We tilt a small drone camera by a servo and need the gear on the camera's side. Origin on the tilt axis, x from the camera's middle, y rearward, z up.

The ABS trunnion that it sits on runs from x = 9.2 to 11.8. It is 4.5 mm in diameter with two flats 3.7 mm apart, facing up and down when the camera is level. The servo's pinion has 20 teeth, module 0.7, 20° pressure angle, and its axis is 14 mm behind. With the camera level, a gap of the pinion lies on the line of centres. The ratio is one to one, and the lens swings from level to 90° down.

At peak servo torque the teeth carry 4.3 N. A fixed plate stands 4.6 mm ahead of the axis and another 8.5 mm above it; both must be cleared throughout. Annual quantity is 60,000.

One to one at 14 mm centres means the pitch of a 20-tooth gear. A full gear has a tip radius of 7.7 mm and would hit the plate 4.6 mm ahead, so only a sector is possible.

The 90° swing is five tooth pitches of 18°. With a spare tooth at each end, that makes eight teeth. They start just above the line to the pinion and run round underneath. At full tilt they pass 0.8 mm below the upper plate. The plain hub has a radius of 3.8 mm and clears the front one.

The part is moulded in ABS so that it can be cemented to the ABS trunnion. Its bore has the same two flats, with 0.12 mm of play, which sets the angle and carries the torque.

The teeth are 2.6 mm wide and 1.08 mm thick at the root. With the whole load at the tip, 1.58 mm out, the stress there is 6 × 4.3 × 1.58 / (2.6 × 1.08²) = 13 MPa, about a third of what ABS bears. Sharp roots would raise it locally, so they have a radius of 0.15 mm, which fits in the 0.175 mm clearance under the pinion's tips. The teeth are thinned by 0.07 mm for backlash.

The model, in CadQuery:

```python
"""Tilt sector."""

import math
import cadquery as cq

SLIP = 0.12  # play of a seat that is cemented or screwed tight
TRUNNION_D = 4.6
TRUNNION_FLATS = 3.7
MODULE, GEAR_TEETH, GEAR_X, GEAR_W, BACKLASH, SECTOR_TEETH = 0.7, 20, 9.2, 2.6, 0.14, range(-6, 2)
ROOT_FILLET = 0.15  # stays below the pinion's tips, which pass 0.175 above the roots


def polar(degrees, along):
    a = math.radians(degrees)
    return along * math.cos(a), along * math.sin(a)


def double_d(d, flats, x, length):
    """A round shaft along x with two flats."""
    plane = cq.Workplane("YZ", origin=(x, 0, 0))
    return plane.circle(d / 2).extrude(length).intersect(plane.rect(d, flats).extrude(length))


def gear_sector(teeth, phase):
    """Involute teeth, module 0.7 at 20 degrees, on a hub along x; teeth are numbered from the one at phase degrees past +y."""
    pitch = MODULE * GEAR_TEETH / 2
    base, root, tip = pitch * math.cos(math.radians(20)), pitch - 1.25 * MODULE, pitch + MODULE

    def half_angle(radius):
        involute = lambda a: math.tan(a) - a
        return math.degrees((math.pi * MODULE - BACKLASH) / 4 / pitch + involute(math.radians(20)) - involute(math.acos(min(base / radius, 1))))

    plane = cq.Workplane("YZ", origin=(GEAR_X, 0, 0))
    outline = plane.moveTo(0, 0)
    for k in teeth:
        middle = phase + k * 360 / GEAR_TEETH
        a, b = [[polar(middle + side * half_angle(r), r) for r in (root, base, pitch, tip)] for side in (-1, 1)]
        # the sector's two straight sides run on into its outermost flanks
        if k != teeth[0]:
            outline = outline.lineTo(*a[0])
        outline = outline.lineTo(*a[1]).threePointArc(a[2], a[3]).lineTo(*b[3]).threePointArc(b[2], b[1])
        if k != teeth[-1]:
            outline = outline.lineTo(*b[0])
    hub = plane.circle(TRUNNION_D / 2 + 1.5).extrude(GEAR_W)
    return outline.close().extrude(GEAR_W).union(hub)


def make_tilt_sector():
    root = MODULE * GEAR_TEETH / 2 - 1.25 * MODULE
    return (
        gear_sector(SECTOR_TEETH, 0)
        .cut(double_d(TRUNNION_D - 0.1 + SLIP, TRUNNION_FLATS + SLIP, GEAR_X, GEAR_W))
        .edges("|X")
        .filter(lambda edge: math.isclose(math.hypot(edge.Center().y, edge.Center().z), root, abs_tol=0.01))
        .fillet(ROOT_FILLET)
    )


result = make_tilt_sector()
```
